Liquid has to reach a spinning spray disc without getting into the motor above. Design the cover between them.

Datum: the motor housing's underside, on the shaft's axis; z up, in mm. The housing is 82 across and open in the middle, with bosses for 2.9 mm screws on a 33 radius at 60°, 180° and 300°. An 8 mm shaft passes down to z −11, where the disc's 11 mm hub begins. Round the hub the disc has a well, with its floor at z −15 and radii of 6 to 16. The disc is 72 across, and its teeth rise to z −10 between radii of 29 and 35.

The hose connector delivers 1.5 L/min at x 35. Its PP-GF30 base, 30.8 x 8.2 x 1.5 with round ends, is centred at x 23.7, flush with z 0, and must be sealed in for good.

Farm chemicals; 40,000 a year.

The connector's base is PP-GF30, so I use the same plastic. It stands farm chemicals, and the two can be welded ultrasonically without a seal. On a flat ledge nothing would start the melt, and the weld couldn't be trusted to be tight. So the ledge under the base has a pointed ridge all round the channel, 0.5 mm high and 1 mm wide at its foot, in the middle of the 1.5 mm that the base covers. The ridge's section is 0.26 mm², and the gap round the base has room for 0.43 mm², so the melt doesn't keep the base from ending flush.

The cover is a disc 83 mm across and 2.5 mm thick that closes the housing. A recess takes the connector's base as a lid. Under it runs a channel 5.2 mm wide and 4 mm deep, from the hose at x = 35 in to a spout at x = 12.5. The spout ends 4 mm above the well's floor, so liquid lands in the well and clear of the teeth. Its bore narrows to 4 mm, where 1.5 L/min flows at about 2 m/s.

A short tube surrounds the shaft with 0.7 mm to spare and stops 1 mm above the hub. Splashes meet the tube before they reach the shaft. A lip round the edge, down to z −7, makes drips fall outside the disc.

The model, in build123d:

```python
"""Splash guard. Shuts the housing. Its channel leads the liquid in to a spout over the disc's well; a tube keeps it off the shaft."""

import math
from build123d import *

CUT = Mode.SUBTRACT


def polar(r, angle):
    return r * math.cos(math.radians(angle)), r * math.sin(math.radians(angle))


def circle_of(r, count, first=0):
    return [polar(r, first + k * 360 / count) for k in range(count)]


def tan(angle):
    return math.tan(math.radians(angle))


def box(x0, x1, y0, y1):
    return [(x0, y0), (x1, y0), (x1, y1), (x0, y1)]


NIPPLE_X = 35
SPLASH_SCREWS = circle_of(33, 3, 60)


def moved_in(points, by):
    """The outline with its sides moved inward; side k ends at corner k."""
    count = len(points)
    by = by if isinstance(by, list) else [by] * count
    corners = [Vector(p[0], p[1]) for p in points]
    hand = math.copysign(1, sum(corners[k - 1].cross(corners[k]).Z for k in range(count)))
    normals = [Vector(0, 0, hand).cross(corners[k] - corners[k - 1]).normalized() for k in range(count)]
    moved = []
    for k, corner in enumerate(corners):
        a, b, da, db = normals[k], normals[(k + 1) % count], by[k], by[(k + 1) % count]
        turn = a.cross(b).Z
        moved.append((corner.X + (da * b.Y - db * a.Y) / turn, corner.Y + (db * a.X - da * b.X) / turn, turn * hand > 0))
    return moved


def outline(points, r=0, z=0, inset=0, on=Location()):
    """A sketch through corners (x, y) or (x, y, radius), drawn in by inset."""
    moved, path, edges = moved_in(points, inset), [], []
    corners = [Vector(x, y, z) for x, y, _ in moved]
    for k, corner in enumerate(corners):
        radius = points[k][2] if len(points[k]) > 2 else r
        if not radius:
            path.append([corner])
            continue
        radius = max(radius - (inset if moved[k][2] else -inset), 0.3)
        a, b = (corners[k - 1] - corner).normalized(), (corners[(k + 1) % len(corners)] - corner).normalized()
        half = math.radians(a.get_angle(b)) / 2
        path.append([corner + a * (radius / math.tan(half)), corner + (a + b).normalized() * (radius / math.sin(half) - radius), corner + b * (radius / math.tan(half))])
    for k, corner in enumerate(path):
        edges.append(Edge.make_line(path[k - 1][-1], corner[0]))
        if len(corner) > 1:
            edges.append(Edge.make_three_point_arc(*corner))
    return on * Face(Wire(edges))


def pad(points, z0, z1, r=0, draft=0, inset=0, on=Location(), mode=Mode.ADD):
    """An extrusion from z0 to z1 that narrows by its draft."""
    sketch = outline(points, r, z0, inset, on)
    if draft:
        return loft([sketch, outline(points, r, z1, inset + abs(z1 - z0) * tan(draft), on)], ruled=True, mode=mode)
    return extrude(sketch, abs(z1 - z0), dir=Plane(on).z_dir * (z1 - z0), mode=mode)


def spun(profile, on=Location(), mode=Mode.ADD):
    """A revolve of corners (radius, height) about z."""
    return revolve(outline(profile, on=on * Rot(90, 0, 0)), Axis(on.position, Plane(on).z_dir), mode=mode)


def posts(spots, d, z0, z1, draft=0, on=Location(), mode=Mode.ADD):
    """Round bosses or holes from z0 to z1 that narrow by their draft."""
    height = abs(z1 - z0)
    bases = [Plane((x, y, z0), z_dir=(0, 0, z1 - z0)) for x, y in spots]
    add([on * (Solid.make_cone(d / 2, d / 2 - height * tan(draft), height, p) if draft else Solid.make_cylinder(d / 2, height, p)) for p in bases], mode=mode)


CHANNEL, CHANNEL_LID, SPOUT_X, SPOUT_DROP = box(9.8, NIPPLE_X + 2.6, -2.6, 2.6), 1.5, 12.5, 11
WELD_RIDGE = 0.5  # height; it melts as the connector's base is welded down

with BuildPart() as guard:
    spun([(4.8, 0), (41.5, 0), (41.3, -7), (39.4, -7), (39.2, -2.5), (6.9, -2.5), (6.7, 1 - SPOUT_DROP), (4.7, 1 - SPOUT_DROP)])
    pad(CHANNEL, -2, -7.5, 2.4, 1, inset=-3.2)
    posts([(SPOUT_X, 0)], 7, -7, -SPOUT_DROP, 1)
    pad(CHANNEL, 0, -CHANNEL_LID, 2.4, 1, inset=-1.8, mode=CUT)
    pad(CHANNEL, -CHANNEL_LID, WELD_RIDGE - CHANNEL_LID, 2.4, 43.5, inset=-1.25)  # the weld ridge's outer slope
    pad(CHANNEL, WELD_RIDGE - CHANNEL_LID, -CHANNEL_LID, 2.4, 43.5, inset=-0.725, mode=CUT)  # and its inner one
    pad(CHANNEL, 0, -5.5, 2.4, 1, mode=CUT)
    posts([(SPOUT_X, 0)], 4.2, -5, -SPOUT_DROP, 1, mode=CUT)
    posts(SPLASH_SCREWS, 3.3, 0, -2.5, 1, mode=CUT)

result = guard.part
```
